This is the frame of a small walking robot, which drops onto its underside at every step. Take the front axle as datum. A second axle lies 35.5 mm behind and 38.5 mm above it. Both have 7 mm journals, are laid in from above, and have shoulders 39.8 mm apart. Each is closed by a cap 39 x 9.6 mm, 4.8 mm thick, with M3 x 12 screws at ±10 mm, 6.8 mm forward of the front axle and rearward of the top one.

A gear motor has its shaft 71 mm behind the datum at the same height. It stands 11.25 mm either side of that height and reaches 53.7 mm forward, up to 18.8 mm wide. Its cover bolts down with M3 screws at ±15.1 mm, 53 mm behind the datum. A battery drawer enters from behind above the motor: a tray 30 x 5.6 mm reaching 31.5 mm in, with a 33 mm wide board in the last 8.2 mm. Measured from the tray's underside, the board's sockets reach up 9.4 mm, and the M3 x 8 screw that holds the drawer sits in the middle at 14.4 mm. A hand may press with 100 N. We need 50 a year.

All the interfaces sit on one block, so their spacing comes from a single print. I make it in PETG, printed belly down, so that both half-round seats open upward and need no support. The seats are 7.4 mm across, for 0.4 mm of play, and 39 mm wide, which leaves 0.4 mm to each shoulder.

The base plate is 3 mm thick, and its two screw holes are countersunk because the robot lands on this face. A tower carries the top axle. Windows 23 mm high and a tunnel 22.4 mm wide let the motor slide in from behind and leave its terminals in reach.

The drawer's bay lies above, 30.6 mm wide, then 33.6 mm at its mouth. The step between the two stops the board when a plug is pushed in. A hand's load pulls the caps upward, so their screws get pilots 7.75 mm deep, in bosses cut back at 45 degrees to print without support.

The model, in CadQuery:

```python
"""Body. The origin lies on the belly, 14.25 mm below the front axle; x runs across, y rearward, z up."""

import math

import cadquery as cq

SPAN = 71  # front axle to motor shaft; the feet repeat this triangle
RISE = 38.5  # top axle above the other two, midway between them
M3_PILOT = 2.5
M3_CLEAR = 3.4
SUNK_D = 6.72
LEAD_IN = 0.4
EDGE, SOFT_EDGE = 0.3, 0.5  # the chamfer and the radius that break edges
GEARBOX_W = 22.5
BODY_W = 39
BASE_T, BASE_REAR, BASE_CORNER = 3, 79, 5
AXLE_H = BASE_T + GEARBOX_W / 2
TOWER_H = AXLE_H + RISE
CAP_L = 9.6
TOWER_FRONT, TOWER_REAR = 6.5, SPAN / 2 + CAP_L / 2
BROW_L, BROW_H = 3.6, 6.5
POCKET_W, POCKET_FRONT, POCKET_REAR = 28.4, 12.3, SPAN / 2 - CAP_L / 2
WINDOW_FRONT, WINDOW_H = 9.5, 23
TUNNEL_W = 22.4
HEX_Y, HEX_Z, HEX_R = 21, 41.4, 6.1
POCKET_FLOOR = HEX_Z - HEX_R
BOSS_PITCH, BOSS_OUT, BOSS_R, BOSS_BLEND, BOSS_H = 20, 6.8, 3.2, 3, 12.5  # BOSS_OUT: screws from the axle
PILOT_DEPTH = 7.75
JOURNAL_D = 7
JOURNAL_PLAY = 0.4
FLANGE_SCREW_X, FLANGE_SCREW_Y = 15.1, -18
BOARD_W = 33
BOARD_T = 1.6
PH_H = 4.8
WALL = 1.2
DRAWER_PLAY = 0.3
BAY_FLOOR, BAY_FRONT = BASE_T + WINDOW_H + 2.2, 2 + TOWER_FRONT - TOWER_REAR
BAY_H = POCKET_FLOOR - WALL - BAY_FLOOR  # leaves the cell 0.6 to swell
TRAY_W = 30
BOARD_STOP = POCKET_REAR + WALL - TOWER_REAR  # the bay's step, which takes the push of a plug
BOARD_Z = 3
HOOD_ROOM = BOARD_Z + BOARD_T + PH_H + 0.4
EAR_Z = 14.4
CAP_SCREWS = [(side * BOSS_PITCH / 2, -BOSS_OUT) for side in (1, -1)]
SEATS = [cq.Location((0, 0, AXLE_H)), cq.Location((0, SPAN / 2, TOWER_H), (0, 0, 180))]


def cap_outline():
    """A bar along the axle with two blended screw bosses on one side."""
    wall = -CAP_L / 2
    drop = wall - BOSS_BLEND + BOSS_OUT  # from a boss's centre to the centre of its blend
    run = math.sqrt((BOSS_R + BOSS_BLEND) ** 2 - drop**2)
    share = BOSS_R / (BOSS_R + BOSS_BLEND)
    touch_x, touch_y = run * share, drop * share - BOSS_OUT
    outline = cq.Workplane("XY").moveTo(-BODY_W / 2, CAP_L / 2).lineTo(-BODY_W / 2, wall)
    for x in (-BOSS_PITCH / 2, BOSS_PITCH / 2):
        outline = (
            outline.lineTo(x - run, wall)
            .tangentArcPoint((x - touch_x, touch_y), relative=False)
            .threePointArc((x, -BOSS_OUT - BOSS_R), (x + touch_x, touch_y))
            .tangentArcPoint((x + run, wall), relative=False)
        )
    return outline.lineTo(BODY_W / 2, wall).lineTo(BODY_W / 2, CAP_L / 2).close()


def seat_block():
    """What lies under a cap: its outline, with the bosses cut back to the wall at 45 degrees."""
    reach = BOSS_OUT + BOSS_R - CAP_L / 2
    wedge = (
        cq.Workplane("YZ")
        .polyline([(-CAP_L / 2, -BOSS_H), (-CAP_L / 2 - reach, reach - BOSS_H), (-CAP_L / 2 - reach, -BOSS_H)])
        .close()
        .extrude(BODY_W / 2, both=True)
    )
    return cap_outline().extrude(-BOSS_H).cut(wedge)


def axle_groove(way):
    """Half of a journal's bore with lead-ins at its lips and ends; way 1 opens upward, -1 downward."""
    r = (JOURNAL_D + JOURNAL_PLAY) / 2
    lips = (
        cq.Workplane("YZ")
        .polyline([(-r - EDGE, 0), (-r + EDGE, -2 * way * EDGE), (r - EDGE, -2 * way * EDGE), (r + EDGE, 0)])
        .close()
        .extrude(BODY_W, both=True)
    )
    groove = cq.Workplane("YZ").circle(r).extrude(BODY_W, both=True).union(lips)
    for side in (1, -1):
        groove = groove.union(
            cq.Solid.makeCone(
                r + LEAD_IN, r - EDGE, LEAD_IN + EDGE, cq.Vector(side * BODY_W / 2, 0, 0), cq.Vector(-side, 0, 0)
            )
        )
    return groove


block, groove = seat_block(), axle_groove(1)

# ledge and tower
body = (
    cq.Workplane("YZ")
    .polyline([
        (-CAP_L / 2, 0), (TOWER_REAR, 0), (TOWER_REAR, TOWER_H), (TOWER_FRONT + BROW_L, TOWER_H),
        (TOWER_FRONT, TOWER_H - BROW_H), (TOWER_FRONT, AXLE_H), (-CAP_L / 2, AXLE_H),
    ])
    .close()
    .extrude(BODY_W / 2, both=True)
)

# base plate under the gearbox
plate = (
    cq.Workplane("XY")
    .box(BODY_W, BASE_REAR, BASE_T, centered=(True, False, False))
    .edges("|Z and >Y")
    .chamfer(BASE_CORNER)
)
body = body.union(plate).faces("<Z").edges().chamfer(EDGE)

# seats of the two idlers
for seat in SEATS:
    body = (
        body.union(block.val().moved(seat))
        .cut(groove.val().moved(seat))
        .copyWorkplane(cq.Workplane(cq.Plane(seat)))
        .pushPoints(CAP_SCREWS)
        .cskHole(M3_PILOT, M3_PILOT + 2 * LEAD_IN, 90, PILOT_DEPTH)
    )

# open pocket
pocket = (
    cq.Workplane("XY", origin=(0, POCKET_FRONT, POCKET_FLOOR))
    .box(POCKET_W, POCKET_REAR - POCKET_FRONT, TOWER_H, centered=(True, False, False))
    .edges("|Z")
    .fillet(SOFT_EDGE)
)
body = body.cut(pocket)

# side windows; the right side repeats the left
window = cq.Workplane("XY", origin=(0, WINDOW_FRONT, BASE_T)).box(
    BODY_W, POCKET_REAR - WINDOW_FRONT, WINDOW_H, centered=(True, False, False)
)
hexagon = cq.Workplane("ZY").center(HEX_Z, HEX_Y).polygon(6, 2 * HEX_R).extrude(BODY_W / 2, both=True)
body = body.cut(window).cut(hexagon)

# tunnel for the motor's can
tunnel = cq.Workplane("XY", origin=(0, SPAN / 2, BASE_T)).box(
    TUNNEL_W, CAP_L, WINDOW_H, centered=(True, True, False)
)
body = body.cut(tunnel)

# bay for the drawer: low for the cell, wider and higher for the board, with the pilot of its screw above
cell_bay = cq.Workplane("XY", origin=(0, TOWER_REAR + BAY_FRONT, BAY_FLOOR)).box(
    TRAY_W + 2 * DRAWER_PLAY, -BAY_FRONT, BAY_H, centered=(True, False, False)
)
board_bay = cq.Workplane("XY", origin=(0, TOWER_REAR + BOARD_STOP, BAY_FLOOR)).box(
    BOARD_W + 2 * DRAWER_PLAY, -BOARD_STOP, HOOD_ROOM, centered=(True, False, False)
)
mouth = cq.selectors.BoxSelector(
    (-BOARD_W / 2 - 2 * DRAWER_PLAY, TOWER_REAR - EDGE, BAY_FLOOR - EDGE),
    (BOARD_W / 2 + 2 * DRAWER_PLAY, TOWER_REAR + EDGE, BAY_FLOOR + HOOD_ROOM + EDGE),
    boundingbox=True,
)
body = body.cut(cell_bay).cut(board_bay).edges(mouth).chamfer(EDGE)
body = (
    body.copyWorkplane(cq.Workplane("ZX", origin=(0, TOWER_REAR, BAY_FLOOR + EAR_Z)))
    .pushPoints([(0, 0)])
    .cskHole(M3_PILOT, M3_PILOT + 2 * LEAD_IN, 90, PILOT_DEPTH)
)

# ISO 10642 M3 screws of the motor support, sunk in the belly
body = (
    body.copyWorkplane(cq.Workplane("YX", origin=(0, SPAN + FLANGE_SCREW_Y, 0)))
    .pushPoints([(0, -FLANGE_SCREW_X), (0, FLANGE_SCREW_X)])
    .cskHole(M3_CLEAR, SUNK_D, 90, BASE_T)
)

result = body
```
